In the handle of a pool robot, a small circuit board lies in a trough that is filled with liquid resin. One lead leaves through a notch in the trough's end wall. This part has to dam the notch until the resin is hard, and then stay there.

Measured from the lead's axis:
- Lead: round, Ø3.5 mm, soft jacket.
- Notch: open at the top, 6.3 mm wide at its flat bottom and about 0.2 mm wider at the top. The bottom is 2.9 mm below the axis.
- Wall: ABS, about 1.7 mm thick.
- Trough's floor: 3.3 mm below the axis at the wall, and 3.0 mm below it 1.3 mm further in.
- Resin rises to 2.8 mm above the axis, on one side only.
- 50,000 a year.
- The lead is already threaded through when part and lead are lowered into the notch together.

A thin liquid finds any gap, so every contact is a light squeeze. EPDM rubber gives that and is cheap to press in small cavities.

The body is a block 6.6 mm wide, 0.1 to 0.3 mm wider than the notch. It reaches 3 mm below the axis, 0.1 mm more than the notch does, and 3 mm above it, just over the resin's level. Its 2.4 mm length passes the wall with a little to spare.

The bore is Ø3.3 mm and grips the 3.5 mm jacket.

A flange 1.2 mm thick stands out by 1.2 mm on both sides, inside the trough. There the resin's weight presses it against the wall, and the lead can't pull it out. Top and bottom have no flange: above, the open notch has no wall for one to bear on, and below, the trough's floor lies only 0 to 0.3 mm under the part.

The part in FreeCAD (millimetres):

```python
"""Lead grommet. The lead's axis is z, which points out of the trough; x points up. Its flange lies inside the trough, on z = 0."""

import FreeCAD as App
import Part
from FreeCAD import Vector

TROUGH_WALL = 2
GROMMET = (6.6, 6)
GROMMET_FLANGE = 1.2
GROMMET_GRIP = 0.2
LEAD_D = 3.5


def post(d, z0, z1):
    """A round boss, pin or hole, d across, from z0 up to z1."""
    return Part.makeCylinder(d / 2, z1 - z0, Vector(0, 0, z0))


def block(length, width, z0, z1):
    """A block, length x width, from z0 up to z1."""
    return Part.makeBox(length, width, z1 - z0, Vector(-length / 2, -width / 2, z0))


width, high = GROMMET
flange = block(high, width + 2 * GROMMET_FLANGE, -GROMMET_FLANGE, 0)
body = block(high, width, 0, TROUGH_WALL + 0.4)
grommet = flange.fuse(body).removeSplitter()
grommet = grommet.cut(post(LEAD_D - GROMMET_GRIP, -GROMMET_FLANGE, 2 * TROUGH_WALL))

result = grommet
Part.show(result)
```
